- Job: hold a wheel module's two M12 sockets and the sleeve that brings their leads.
- Datum: x = 0 on the outer face of a steel clamp, y = 0 on the underside of the sleeve, z = 0 at the sleeve's middle.
- Clamp: face 35 mm along z and 17.5 mm along y. Its four M4 cap screws stand at y = -9.5 and -17.5, z = ±12.5, and can hold this part too.
- Sleeve: 9 mm outside, running toward -x and ending at x = -15. It must be tied down with a 2.5 mm cable tie.
- Sockets: facing -x, centred at y = 14, z = ±15, their flanges bearing at x = -51. Thread 12 mm with a flat 5.4 mm from centre; nuts 15 mm across flats.
- Wishbone: a swinging arm beside the clamp, to be kept clear of. It comes down to z = 17.5 between the clamp and x = -12, and the screw head on its pin reaches x = -15.8.
- Load: a straight pull of 100 N by hand on either plug.
- Splashed indoors; 400 a year.

The screws, the sleeve and the sockets lie on three faces, each at right angles to the next, so one strip with two bends reaches them all. It is laser-cut from 2.5 mm S235 and bent to a 2.5 mm inside radius, which needs no tool of its own.

The foot is 33 mm wide, which leaves 1 mm to the wishbone. Past the sleeve's end and the wishbone's pin the web widens to 52 mm for the two sockets. A 100 N pull at y = 14 acts 23.5 mm from the nearer screws. Spread across the 24 mm of width that their 4.5 mm holes leave, it would give 2,350 / 25 = 94 MPa. But each plug stands 15 mm to one side, beyond the screws at 12.5 mm, so that side may carry 100 x 27.5 / 25 = 110 N on its own 12 mm. That gives 2,585 / 12.5 = 207 MPa at worst, still under the steel's 235 MPa.

The socket holes are 12.3 mm with a matching flat, so a socket cannot turn as its nut is tightened. Two slots beside the sleeve let the tie pass round it and through the web. The free corners are rounded to 3 mm. Black zinc protects the steel.

The part in build123d (millimetres):

```python
"""Socket plate. Its foot lies on the clamp at x = 0, and the leads lie on its web at y = 0."""

from build123d import *

AXLE_END = -60.5
SEAL_SUNK = 3
SHEATH_D = 9
SHEATH_BEND = 10.5
KNUCKLE_Y = 50
CLAMP_PITCH = (25, 8)
CLAMP_W = 17.5
SHEET_T, SHEET_BEND, SHEET_HOLE, SHEET_CORNER = 2.5, 2.5, 4.5, 3  # socket plate, under the clamp's screws
SHEET_FOOT_W, SHEET_W, SHEET_FLARE = 33, 52, (19, 29)
SHEET_WEB, SHEET_LEG = 51, 24
TIE_AT = 11
TIE_SLOT = (3.5, 2.5)
SOCKET_OUT, SOCKET_PITCH, SOCKET_PLAY = 14, 30, 0.3  # male M12 inlets to IEC 61076-2, moulded on their leads
SOCKET_THREAD = 12
SOCKET_FLAT = 5.4
CLAMP_SCREWS = [(along * CLAMP_PITCH[0] / 2, side * CLAMP_PITCH[1] / 2) for along in (1, -1) for side in (along, -along)]
SHEET_AT = -AXLE_END - SEAL_SUNK + SHEATH_BEND - SHEATH_D / 2  # the web's inboard face, on which the leads' sleeve lies
SHEET_FOOT = SHEET_AT - KNUCKLE_Y + CLAMP_W / 2
TIE_SLOTS = [(-TIE_AT, side * (SHEATH_D + TIE_SLOT[1]) / 2) for side in (1, -1)]


def sheet_plan(foot, head):
    """The socket plate's outline between those two x: narrow at the clamp, wide at the sockets."""
    near, far = SHEET_FLARE
    side = [(foot, SHEET_FOOT_W / 2), (-near, SHEET_FOOT_W / 2), (-far, SHEET_W / 2), (head, SHEET_W / 2)]
    with BuildSketch() as plan:
        Polygon(*side, *[(x, -y) for x, y in reversed(side)], align=None)
    return plan.sketch


def socket_section(play=0):
    """A socket's thread, with the flat that keeps it from turning."""
    with BuildSketch() as section:
        Circle((SOCKET_THREAD + play) / 2)
        with Locations((0, SOCKET_FLAT + play / 2)):
            Rectangle(SOCKET_THREAD, SOCKET_THREAD, align=(Align.CENTER, Align.MIN), mode=Mode.SUBTRACT)
    return section.sketch


SOCKET_SPOTS = [Pos(-SHEET_WEB, SOCKET_OUT, side * SOCKET_PITCH / 2) * Rot(0, -90, 0) for side in (1, -1)]

t, socket_hole = SHEET_T, socket_section(SOCKET_PLAY)
with BuildPart() as plate:
    with BuildSketch() as zed:
        Polygon((0, -SHEET_FOOT), (0, 0), (-SHEET_WEB, 0), (-SHEET_WEB, SHEET_LEG), (-SHEET_WEB - t, SHEET_LEG), (-SHEET_WEB - t, -t),
                (-t, -t), (-t, -SHEET_FOOT), align=None)
        for inner, outer in (((-t, -t), (0, 0)), ((-SHEET_WEB, 0), (-SHEET_WEB - t, -t))):
            fillet(zed.vertices().sort_by_distance(inner)[0], SHEET_BEND)
            fillet(zed.vertices().sort_by_distance(outer)[0], SHEET_BEND + t)
    extrude(amount=SHEET_W / 2, both=True)
    extrude(Plane.XZ * sheet_plan(0, -SHEET_WEB - t), SHEET_W, both=True, mode=Mode.INTERSECT)
    tips = plate.edges().filter_by(Axis.X).group_by(Axis.Y)
    fillet(tips[0] + tips[-1], SHEET_CORNER)
    with Locations(*[Pos(0, KNUCKLE_Y - SHEET_AT + y, z) * Rot(0, 90, 0) for z, y in CLAMP_SCREWS]):
        Hole(SHEET_HOLE / 2, 2 * t)
    with BuildSketch(Plane.XZ):
        with Locations(*TIE_SLOTS):
            RectangleRounded(*TIE_SLOT, 0.5)
    extrude(amount=t, mode=Mode.SUBTRACT)
    for spot in SOCKET_SPOTS:
        extrude(spot * socket_hole, t, mode=Mode.SUBTRACT)

result = plate.part
```
